Soles are wanted for a drone's feet: four on its legs and two under its rear motors, all to one design, 360 a year.

Every foot ends in a flat nylon face about 14 mm across. Measured from that face, the legs have a central recess 9.4 mm wide and 1.1 mm deep. In it sits a charge contact with a head 9 mm wide and 1.7 mm thick, on a springy ring that presses down to 1.4 mm. When the drone stands in its hub, contact and sole must both rest on the same flat rail. The motor feet have a 4 mm drain hole in the middle instead, which must stay open.

A hard landing can put 50 N on one foot. The soles live outdoors, in sun, dew and mud, and should not slip on smooth metal.

Contact and sole share one plane, so the thickness follows from the stack: 1.7 + 1.4 − 1.1 = 2.0 mm. That is also a common sheet thickness.

I choose EPDM, which grips smooth metal and withstands sun and water. The pad is a plain ring, laser-cut from sheet and bonded on, 14 mm outside to match the foot.

The 9.4 mm hole leaves 0.2 mm round the contact's head, so the contact can move without rubbing. On the motor feet the same hole leaves the drain open, which is why one part serves all six places.

The ring's area is 84 mm², so a 50 N landing presses it with 0.6 MPa, which rubber bears easily.

The part in build123d (millimetres):

```python
"""Foot pad."""

from build123d import *

PAD_T = 2
PAD_D = 14
STUD_D = 9
ADD, CUT = Mode.ADD, Mode.SUBTRACT
LOW = (Align.CENTER, Align.CENTER, Align.MIN)


def posts(points, d, z0, z1, mode=ADD, plane=Plane.XY):
    """Bosses, or holes, from z0 to z1 above a plane, in the open part."""
    with Locations(*[plane.location * Pos(x, y, min(z0, z1)) for x, y in points]):
        Cylinder(d / 2, abs(z1 - z0), align=LOW, mode=mode)


with BuildPart() as pad:
    posts([(0, 0)], PAD_D, 0, PAD_T)
    posts([(0, 0)], STUD_D + 0.4, 0, PAD_T, CUT)

result = pad.part
```
